A driverless car's rack and pinion run in this housing, ten a year. Datum is the steel plate that it bolts to, with M8 holes 60 and 105 mm either side of the middle, on the rack's line. The 20 mm rack runs 40 mm off the plate, in flanged bushes of 24 mm outside diameter, 300 mm apart over their seats' ends. Rubber gaiters of 34 mm bore clamp over both ends. The pinion stands square to the plate, 19.75 mm below the rack, in a 6001 bearing from 18 to 26 mm and a 6202 from 57 mm. A tube must reach the 6001's inner ring from the plate side for pressing. The actuator's 76 mm square flange sits at 70 mm, with M6 screws on a 62 mm square and a 34.9 mm spigot that reaches 2 mm into the 6202's bore. An 18.4 mm yoke presses the rack from above under an M20 x 1.5 adjuster. The rack pushes up to 3.8 kN. Spray reaches it.

Bearings, rack and yoke must line up closely, so they all sit in one block. At ten a year I mill it from 6061-T6 plate and anodise it.

The wings are 58 mm high and about 36 mm wide, which leaves 6 mm round the 24 mm rack bore. Only the middle rises to the actuator's 70 mm. Round ends of 34 mm diameter and 20 mm length take the gaiters. The M8 holes are drilled 23 mm deep and stop 5 mm short of the rack bore. The actuator's M6 holes are drilled only 18 mm deep, for 14 mm of thread, which leaves nearly 3 mm between the upper two and that bore. At 21 mm they would leave only 0.5 mm, and a drill might break through.

The pinion's bores step down from the actuator side: 35, 31, 28 and then 23 mm right through. Both bearings go in from one side, and the last bore admits the pressing tube. The mounting plate closes it afterwards.

At full push the teeth drive the rack away with 3.8 x tan 20 = 1.4 kN. The yoke's bore therefore lies straight opposite the pinion, in a raised boss with 18 mm of M20 thread.

CAD program (FreeCAD, mm):

```python
"""Steering housing. The mounting plate's face is z = 0 and z runs away from it; x runs along the rack and y points up."""

import math

import FreeCAD as App
import Part
from FreeCAD import Vector

TAP_DRILL = {3: 2.5, 4: 3.3, 5: 4.2, 6: 5, 8: 6.8, 10: 8.5, 12: 10.2, 14: 12}
BLIND = {6: (14, 18), 8: (18, 23), 12: (22, 28)}  # tapped holes: depth of the thread and of the drill; M6 stays clear of the rack bore
SEAT_FIT = 0.01
BEARINGS = {6001: (12, 28, 8), 6202: (15, 35, 11), 6204: (20, 47, 14), 6007: (35, 62, 14)}  # ISO 15
SEATS = {number: sizes[1] - SEAT_FIT for number, sizes in BEARINGS.items()}
STEER_MODULE = 1.5
STEER_TEETH = 17
RACK_PITCH_LINE = 7
HOUSING_L, HOUSING_W, HOUSING_H, PAD, PAD_H, RACK_DEPTH = 260, 36, 58, 76, 70, 40
RACK_BUSH = (24, 18, 28, 2)
GAITER_SPIGOT = (34, 20)
HOUSING_END = HOUSING_L / 2 + GAITER_SPIGOT[1]
YOKE_BORE = 18.5
YOKE_BOSS = (38, 37)
YOKE_THREAD = (20, 1.5, 18)
PINION_AT = RACK_PITCH_LINE + STEER_MODULE * STEER_TEETH / 2
PINION_Z = (18, 57)
ANVIL_WAY = 23  # through it a tube backs the 6001's inner ring while the pinion is pressed in; the mounting plate closes it, on sealant
PINION_BORES = ((SEATS[6202], PINION_Z[1]), (31, PINION_Z[0] + 8), (SEATS[6001], PINION_Z[0]), (ANVIL_WAY, 0))  # diameter, floor
HOUSING_BOLTS, ACTUATOR_BOLTS = (-105, -60, 60, 105), 62
PAD_SCREWS = [(i * ACTUATOR_BOLTS / 2, j * ACTUATOR_BOLTS / 2 - PINION_AT) for i in (-1, 1) for j in (i, -i)]
X, Y, Z = Vector(1, 0, 0), Vector(0, 1, 0), Vector(0, 0, 1)


def drum(d, z0, z1, origin=Vector(0, 0, 0), z_dir=Z):
    """A cylinder from z0 to z1 along z_dir, measured from origin."""
    return Part.makeCylinder(d / 2, z1 - z0, origin + z_dir * z0, z_dir)


def outline(*corners):
    """A closed face through corners (x, y) or (x, y, radius)."""
    points = [Vector(c[0], c[1], 0) for c in corners]
    arcs, ends = [], []
    for i, corner in enumerate(corners):
        p = points[i]
        if len(corner) == 2:
            arcs.append(None)
            ends.append((p, p))
            continue
        radius = corner[2]
        back = (points[i - 1] - p).normalize()
        ahead = (points[(i + 1) % len(points)] - p).normalize()
        half = back.getAngle(ahead) / 2
        reach = radius / math.tan(half)
        middle = p + (back + ahead).normalize() * (radius / math.sin(half) - radius)
        start, end = p + back * reach, p + ahead * reach
        arcs.append(Part.Arc(start, middle, end).toShape())
        ends.append((start, end))
    edges = []
    for i, arc in enumerate(arcs):
        edges.append(Part.LineSegment(ends[i - 1][1], ends[i][0]).toShape())
        if arc:
            edges.append(arc)
    return Part.Face(Part.Wire(edges))


def blind_thread(size, origin, z_dir):
    """A tapped hole that runs along z_dir from origin."""
    thread = drum(size, 0, BLIND[size][0], origin, z_dir)
    return thread.fuse(drum(TAP_DRILL[size], 0, BLIND[size][1], origin, z_dir))


def housing_outline(length=HOUSING_L):
    bar, top, low = HOUSING_W / 2, PAD / 2 - PINION_AT, -PAD / 2 - PINION_AT
    right = [(PAD / 2, low, 7), (PAD / 2, -bar, 11), (length / 2, -bar), (length / 2, top), (YOKE_BOSS[0] / 2, top, 11), (YOKE_BOSS[0] / 2, YOKE_BOSS[1], 2)]
    return outline(*right, *[(-x, *rest) for x, *rest in right[::-1]])


housing = housing_outline().extrude(Z * PAD_H)
for s in (-1, 1):
    corner = Vector(s * (PAD + HOUSING_L) / 2 - HOUSING_L / 2, -PAD, HOUSING_H)
    housing = housing.cut(Part.makeBox(HOUSING_L, 2 * PAD, PAD_H, corner))

for bore, floor in PINION_BORES:
    housing = housing.cut(drum(bore, floor, PAD_H, Vector(0, -PINION_AT, 0)))
for x, y in PAD_SCREWS:
    housing = housing.cut(blind_thread(6, Vector(x, y, PAD_H), -Z))

rack = Vector(0, 0, RACK_DEPTH)
for s in (-1, 1):
    housing = housing.fuse(drum(GAITER_SPIGOT[0], *sorted((s * HOUSING_L / 2, s * HOUSING_END)), rack, X))
housing = housing.cut(drum(RACK_BUSH[0], -HOUSING_END, HOUSING_END, rack, X))

yoke = Vector(0, YOKE_BOSS[1], RACK_DEPTH)
housing = housing.cut(drum(YOKE_BORE, 0, YOKE_BOSS[1], yoke, -Y))
housing = housing.cut(drum(YOKE_THREAD[0], 0, YOKE_THREAD[2], yoke, -Y))  # M20 x 1.5

for x in HOUSING_BOLTS:
    housing = housing.cut(blind_thread(8, Vector(x, 0, 0), Z))

result = housing.removeSplitter()
Part.show(result)
```
